Inside a robot wrist, a hollow shaft along the forearm drives a cross shaft at a right angle, at equal speed. This gear sits on the hollow shaft's end. z runs along that shaft, away from the point where both axes meet.
- Mate: 15 straight teeth, module 4, pressure angle 20°, face width 12 mm, same hardness.
- Shaft: 35 mm outside, 25 mm bore, ending at z 38, with a 6 mm key, 18 long. A 20 mm shaft turns inside it and passes right through the gear.
- A ball bearing, 35 × 72 × 17, begins at z 62 and takes the gear's thrust on its inner ring.
- The gear goes in through a 68 mm bore.
- Peak torque is 44 N m, at up to 1,430 rpm, in both directions, in grease.
- Play is set by shims at the mate.
- 1,500 a year.

Equal speed fixes 15 teeth on a 45° cone. Case-hardened 16MnCr5 gives hard flanks on a tough core. The blank is turned and its keyway slotted, the teeth are ball-milled, and after hardening the bore is ground and the pair lapped.

At the middle of the face the teeth sit at 25.8 mm radius, so 44 N m gives 1.7 kN and roughly 125 MPa at the root, which is modest for this steel. The tips measure 65.7 mm across and pass the 68 mm bore.

A 24 mm long socket takes the shaft and its key, ground to 34.98 mm for a press fit. The shaft's end meets a step at z 38. Ahead of it the bore narrows to 25 mm, in line with the shaft's own, so the inner shaft runs through. The 52 mm hub leaves 5.7 mm over the keyway and ends in a 46 mm shoulder against the bearing's inner ring.

The keyway stops at the step, so no broach can pass, and in a plain socket a slotting tool would have no room to run out. The socket therefore has a groove of 42 mm diameter from z 38 to z 42, just clear of the keyway's corners, which lie on 41 mm. It leaves 5 mm of hub and 20 mm of press fit, and takes nothing from the key, which begins at z 42.

The model, in CadQuery:

```python
"""A5 mitre gear."""

import math
import cadquery as cq

EDGE = 0.5  # chamfer on the edges of the bore


def sin(degrees):
    return math.sin(math.radians(degrees))


def cos(degrees):
    return math.cos(math.radians(degrees))


KEYWAY = 2.8  # DIN 6885: depth in the hub
PRESSURE_ANGLE = 20

SHAFT_D, SHAFT_BORE = 35, 25
SHAFT_HUB = 34.98  # ground bore of its keyed gear, which is pressed on up to its stop
SHAFT_KEY = (6, 18)
MITRE_MODULE, MITRE_TEETH = 4, 15
MITRE_END = 36  # z where the toothed head meets the hub; the apex is at 0
MITRE_FACE, MITRE_BACKLASH = 12, 0.06
MITRE_RADIUS = MITRE_MODULE * MITRE_TEETH / 2
MITRE_CONE = MITRE_RADIUS / sin(45)
MITRE_SMALL = 1 - MITRE_FACE / MITRE_CONE
MITRE_TIP = (MITRE_RADIUS + MITRE_MODULE * cos(45), MITRE_RADIUS - MITRE_MODULE * sin(45))
MITRE_FRONT = MITRE_TIP[1] * MITRE_SMALL
MITRE_HEAD = [(MITRE_TIP[0] * MITRE_SMALL, MITRE_FRONT), MITRE_TIP, (MITRE_TIP[0], MITRE_TIP[1] + 1), (26, MITRE_END)]
A5_SOCKET = (38, 62)
A5_RUN_OUT = (42, 42)  # diameter of the groove at the socket's floor, and z at which it ends: the slotting tool runs out there
A5_OUTER = [*MITRE_HEAD, (26, 60), (23, 60), (23, A5_SOCKET[1])]
A5_INNER = [
    (SHAFT_BORE / 2 + EDGE, MITRE_FRONT),
    (SHAFT_BORE / 2, MITRE_FRONT + EDGE),
    (SHAFT_BORE / 2, A5_SOCKET[0] - EDGE),
    (SHAFT_BORE / 2 + EDGE, A5_SOCKET[0]),
    (A5_RUN_OUT[0] / 2, A5_SOCKET[0]),
    (A5_RUN_OUT[0] / 2, A5_RUN_OUT[1]),
    (SHAFT_HUB / 2 + EDGE, A5_RUN_OUT[1]),
    (SHAFT_HUB / 2, A5_RUN_OUT[1] + EDGE),
    (SHAFT_HUB / 2, A5_SOCKET[1] - EDGE),
    (SHAFT_HUB / 2 + EDGE, A5_SOCKET[1]),
]


def mitre_gap():
    """The section of one tooth gap of a mitre gear, on the back cone over +x; all its lines run to the apex."""
    virtual = MITRE_RADIUS / cos(45)
    base = math.asin(sin(45) * cos(PRESSURE_ANGLE))

    def flank(height, side):
        cone = math.pi / 4 + math.atan(height / virtual)
        unwound = [math.acos(math.cos(g) / math.cos(base)) / math.sin(base) - math.acos(math.tan(base) / math.tan(g)) for g in (cone, math.pi / 4)]
        turn = math.pi / 2 / MITRE_TEETH + MITRE_BACKLASH / 2 / MITRE_RADIUS + unwound[0] - unwound[1]
        x, y, z = math.sin(cone) * math.cos(turn), side * math.sin(cone) * math.sin(turn), math.cos(cone)
        reach = MITRE_CONE / (x * sin(45) + z * cos(45))
        return y * reach, (z * sin(45) - x * cos(45)) * reach

    left, right = ([flank(height * MITRE_MODULE, side) for height in (-0.55, 0.3, 1.4)] for side in (-1, 1))
    low = left[0][1] + 0.32 * MITRE_MODULE

    # local x runs across the gap, local y down to its root
    plane = cq.Plane(origin=(MITRE_RADIUS, 0, MITRE_RADIUS), xDir=(0, 1, 0), normal=(1, 0, 1))
    return (
        cq.Workplane(plane)
        .moveTo(*left[2])
        .threePointArc(left[1], left[0])
        .lineTo(left[0][0], low)
        .threePointArc((0, low + 0.42 * MITRE_MODULE), (right[0][0], low))
        .lineTo(*right[0])
        .threePointArc(right[1], right[2])
        .close()
        .val()
    )


def mitre_gaps():
    section = mitre_gap()
    gap = cq.Solid.makeLoft([section.scale(size) for size in (0.5, 1.15)], True)
    return cq.Workplane().newObject(
        [gap.rotate(cq.Vector(0, 0, 0), cq.Vector(0, 0, 1), 360 * (k + 0.5) / MITRE_TEETH) for k in range(MITRE_TEETH)]
    )


gear = cq.Workplane("XZ").polyline(A5_OUTER + A5_INNER[::-1]).close().revolve(360, (0, 0, 0), (0, 1, 0))

keyway = cq.Workplane("XY", origin=(0, 0, A5_SOCKET[0])).box(
    SHAFT_D / 2 + KEYWAY, SHAFT_KEY[0], A5_SOCKET[1] - A5_SOCKET[0], centered=(False, True, False)
)

result = gear.cut(keyway).cut(mitre_gaps())
```
